Cutting disc for a robotic mower, two in each machine, 60,000 a year. It spins at 2,800 rpm and carries three free-swinging blades.

Datum: the centre of the steel hub's lower face, z up, in mm. The hub is 35 across with three M4 threads at a radius of 13. From its middle a screw head and a 12 mm washer stick out 4.1 downward.

The blades are 35.5 x 18 x 0.6, with the pivot hole 12 from the inner end. They pivot at a radius of 66 on M4 shoulder screws from below, and their lower faces run at z -12.5. When a blade hits a stone it must be able to fold back out of harm's way.

The deck's ceiling is at z 11.5. The other disc's blade tips pass at a radius of 95. The owner changes blades, so their threads must last. Expect stones, sticks and wet grass.

A folded blade reaches a radius of √(75² + 23.5²) = 78.6 mm. With a radius of 82 the disc covers it completely, while a blade at work stands out 7.5 mm beyond the edge.

The blades run 12.5 mm below the hub, so the disc is dished: a flat ring just above the blades, and a centre 9 mm higher that bolts to the hub. A closed cup in the middle hides the hub's screw from grass. A low collar on top centres the disc on the hub.

Each blade pulls outward with about 0.0026 kg × 293² × 0.072 m = 16 N, so the load that counts is a stone. PA6-GF30 takes such blows at a wall of 2.5 mm, and an upturned edge, 7 mm high, stiffens the ring.

Plastic threads would not survive blade changes. Posts 11 mm across take brass M4 inserts. The ring's underside is plain on both sides of each blade. Flutes 1.1 mm deep would leave only 1.4 mm of the 2.5 mm wall, less than 3 mm from the posts, where a stone's blow on a blade enters the ring, and they would carry nothing. The mould parts at the rim and needs no slides.

The model, in build123d:

```python
"""Disc. Its origin lies on the axis, in the plane of the outer ring's underside, 11.5 below the brief's datum."""

import math
from build123d import *

CLEAR = 4.5
DISC_R, DISH_R, DISH_FLAT, DISH_DEEP, DISC_WALL = 82, 53, 25, 9, 2.5
BLADE_R = 66
HUB_SCREW_R = 13
HUB_D = 35
UP = Vector(0, 0, 1)


def tan(degrees):
    return math.tan(math.radians(degrees))


def peg(at, d, length, draft=0, way=UP):
    """A round pin of diameter d at the given point; it narrows by the draft along its length, which may be negative."""
    plane = Plane(at, z_dir=way * math.copysign(1, length))
    if not draft:
        return Solid.make_cylinder(d / 2, abs(length), plane)
    return Solid.make_cone(d / 2, d / 2 - tan(draft) * abs(length), abs(length), plane)


HUB_ANGLES = (30, 150, 270)
HUB_SCREWS = [(HUB_SCREW_R * math.cos(math.radians(a)), HUB_SCREW_R * math.sin(math.radians(a))) for a in HUB_ANGLES]
INSERT_LONG = 6

t, top = DISC_WALL, DISH_DEEP + DISC_WALL
with BuildPart() as disc:
    with BuildSketch(Plane.XZ):
        Polygon((0, DISH_DEEP - 6), (7, DISH_DEEP - 6), (8.3, DISH_DEEP - 4.7), (8.6, DISH_DEEP), (DISH_FLAT, DISH_DEEP), (DISH_R, 0), (DISC_R - 2, 0), (DISC_R - 0.6, 0.6), (DISC_R, 2), (DISC_R - 0.1, 7), (DISC_R - 2.2, 7), (DISC_R - 2.5, t),
                (DISH_R + 0.4, t), (DISH_FLAT + 0.4, top), (HUB_D / 2 + 2.4, top), (HUB_D / 2 + 2.2, top + 2), (HUB_D / 2 + 0.4, top + 2), (HUB_D / 2 + 0.1, top), (6.6, top), (6.2, DISH_DEEP - 4), (0, DISH_DEEP - 4), align=None)
    revolve()
    with PolarLocations(BLADE_R, 3):
        add(peg((0, 0, 1), 11, INSERT_LONG + 1, 1))
        add(peg((0, 0, 0), 5, 9), mode=Mode.SUBTRACT)
    add([peg((x, y, DISH_DEEP), CLEAR, t) for x, y in HUB_SCREWS], mode=Mode.SUBTRACT)

result = disc.part
```
